This is the left half of a silver knuckle that joins a toy's swaying tail to its root. Datum: the pivot's centre; x forward, y up, z right from the parting, so this half lies at negative z.

- Pivot: upright steel pin, 2.5 x 28 mm, 2.6 mm across the lips along its middle third. It must not slip.
- Next link: turns 39 degrees each way; lugs at y = ±11.8, round room of radius 12.8.
- Root: rear face at x = 7, wall 2.3 mm thick, bulkhead 9 to 10.2 mm beyond that face. Both have slots 9.0 mm high at the parting and 2.5 mm deep a side, tapered 3 degrees.
- Right half: 2.3 x 8 mm tapping screw at (3.4, -2), entering 4.8 mm; its well is 7.6 mm across outside. Locating hole 2.1 mm at (14, 0).
- Load: the 4.4 N toy held level by its tail, its centre of mass at x = 98.
- 200,000 a year.

A lipped pin gripped on the seam would wedge the halves apart. This half therefore carries a closed ring, 5 mm across and 2.8 mm high, bored 2.47 mm for the press. It reaches across the parting and sits from y = 2.1 up, just above the right half's screw well.

Ahead of the ball a flat cross, 2.5 mm thick in each half, lies in the root's slots. Its bar, 14 mm high, stands just ahead of the wall and stops it pulling out. Wall and bulkhead together take the bending: 4.4 x 91 = 400 N mm on a section 5 x 9 mm, or 6 MPa, which ABS bears easily.

The ball has a radius of 12.1 mm and flats at ±11.6, so the next link turns freely. A 2 mm peg lines the halves up. The piece is injection moulded, and a slide from above forms the ring's hole.

The model, in FreeCAD:

```python
"""Big knuckle left."""

import math
import FreeCAD as App
import Part
from FreeCAD import Vector

WALL, THIN = 2.0, 1.5
LEAST_DRAFT = 0.7
PILOT, BOSS = 1.9, 4.8
GAP, BALL, AXIS = 7, 12.1, 84
KNUCKLE_SCREW = (3.4, 82, 11.3)
PIVOT_D, PIVOT_L, LUG_T = 2.5, 28, 2.25              # the sleeves turn on steel pins, in closed eyes
PIN_RING = 2.1, 4.9                                  # where the big knuckle grips its pin, above its middle
CROSS, CROSS_T, CROSS_BAR = (11, 4.5), 2.5, (2.4, 5.4, 7)      # the big knuckle's cross: length, half height; half thickness; its bar from, to, half height


def tan(degrees):
    return math.tan(math.radians(degrees))


def turn_of(points):
    return math.copysign(1, sum(a.cross(b).z for a, b in zip(points, points[1:] + points[:1])))


def inset(corners, by):
    """The corners of an outline whose sides have all moved inward."""
    points, out = [Vector(c[0], c[1], 0) for c in corners], []
    turn = Vector(0, 0, turn_of(points))
    for a, p, b in zip(points[-1:] + points[:-1], points, points[1:] + points[:1]):
        m, n = turn.cross((p - a).normalize()), turn.cross((b - p).normalize())
        out.append(p + (m + n) * (by / (1 + m.dot(n))))
    return out


def outline(corners, z=0.0, by=0.0):
    """A closed outline at height z, moved inward by by. A corner is (x, y), or (x, y, its own radius)."""
    points, edges, ends = inset(corners, by), [], []
    turn = turn_of(points)
    for a, p, b, corner in zip(points[-1:] + points[:-1], points, points[1:] + points[:1], corners):
        u, v = (a - p).normalize(), (b - p).normalize()
        p = p + Vector(0, 0, z)
        if len(corner) < 3:
            ends.append((p, None, p))
            continue
        radius = max(corner[2] + by * turn * math.copysign(1, u.cross(v).z), 0.3)
        half = u.getAngle(v) / 2
        reach = radius / math.tan(half)
        middle = p + (u + v).normalize() * (radius / math.sin(half) - radius)
        ends.append((p + u * reach, middle, p + v * reach))
    for (a, middle, b), (c, _, _) in zip(ends, ends[1:] + ends[:1]):
        if middle is not None:
            edges.append(Part.Arc(a, middle, b).toShape())
        edges.append(Part.LineSegment(b, c).toShape())
    return Part.Wire(edges)


def prism(corners, z0, z1, draft=1.0):
    """An outline drawn from z0 to z1. It narrows by the draft on the way."""
    far = tan(draft) * abs(z1 - z0)
    return Part.makeLoft([outline(corners, z0), outline(corners, z1, far)], True, True)


def rect(x0, x1, y0, y1):
    return [(x0, y0), (x1, y0), (x1, y1), (x0, y1)]


def slab(x0, x1, y0, y1, z0, z1, draft):
    return prism(rect(x0, x1, y0, y1), z0, z1, draft)


def post(x, y, d, z0, z1, draft=LEAST_DRAFT):
    """A round post of diameter d at z0, which narrows by the draft toward z1."""
    base, way, high = Vector(x, y, z0), Vector(0, 0, math.copysign(1, z1 - z0)), abs(z1 - z0)
    if draft:
        return Part.makeCone(d / 2, d / 2 - tan(draft) * high, high, base, way)
    return Part.makeCylinder(d / 2, high, base, way)


def along_y(solid):
    """What was drawn along Z, laid along Y."""
    return solid.rotated(Vector(0, 0, 0), Vector(1, 0, 0), -90)


def along_x(solid):
    """What was drawn along Z, laid along X: its outline then lies in Y and Z."""
    return solid.rotated(Vector(0, 0, 0), Vector(1, 1, 1), 120)


def ball(radius):
    """A sphere with its poles on X."""
    return Part.makeSphere(radius).rotated(Vector(0, 0, 0), Vector(0, 1, 0), 90)


def dowel(x, y, d, z0, z1, edge=0.4):
    """A round peg from z0, whose end at z1 is chamfered."""
    shoulder = z1 - math.copysign(edge, z1 - z0)
    return post(x, y, d, z0, shoulder, 0).fuse(post(x, y, d, shoulder, z1, 45))


def bore(d, z0, z1):
    """A hole with a lead-in at both ends."""
    return post(0, 0, d, z0, z1, 0).fuse([post(0, 0, d + 0.5, z0, z0 + 0.25, 45), post(0, 0, d + 0.5, z1, z1 - 0.25, 45)])


# The pivot pin is pressed through a ring of the left half, and a flat cross holds the two in the root.
x, y = KNUCKLE_SCREW[0], KNUCKLE_SCREW[1] - AXIS
top = PIVOT_L / 2 - LUG_T - 0.15                     # half the height, between the flats that the lugs bear on
(length, half), (bar_from, bar_to, bar), peg_x = CROSS, CROSS_BAR, GAP + 7
side = [(-1.2, half), (bar_from, half, 0.3), (bar_from, bar), (bar_to, bar), (bar_to, half), (length, half)]
cross = [(GAP + u, v * way, *r) for way in (1, -1) for u, v, *r in side[::way]]

skin = ball(BALL).fuse(along_x(post(0, 0, 2 * BALL - 1.6, 3, 9, -4)))
skin = skin.common(slab(-20, GAP - 0.03, -top, top, 0, 20, 0.6))
skin = skin.fuse(prism(cross, 0, CROSS_T, 3)).removeSplitter()

# The screw's boss, and its pilot hole, which is cored down to the wall
boss = post(x, y, BOSS - 0.2, -2, 70, -LEAST_DRAFT)
pilot = post(x, y, PILOT, -2.1, KNUCKLE_SCREW[2] - THIN, 0.5)

hollow = ball(BALL - THIN - 0.1).common(slab(-20, GAP - THIN - 0.1, WALL - top, top - WALL, -1, 20, 0.8))
hollow = hollow.cut(slab(-PIVOT_D, PIVOT_D, *PIN_RING, 0, 20, -0.5))
hollow = hollow.cut(boss).cut(slab(x, GAP, y - 1.7, y + 1.7, -2, 20, -1))

# The half of the pin's ring that passes the parting; the rib above it holds the other half
ring = along_y(Part.makeCylinder(PIVOT_D, PIN_RING[1] - PIN_RING[0], Vector(0, 0, PIN_RING[0]), Vector(0, 0, 1), 180))

piece = skin.cut(hollow).cut(pilot)
piece = piece.fuse([dowel(peg_x, 0, 2, 0.5, -2), ring]).removeSplitter()
piece = piece.cut(along_y(bore(PIVOT_D - 0.03, -top, top)))

result = piece.mirror(Vector(0, 0, 0), Vector(0, 0, 1))
Part.show(result)
```
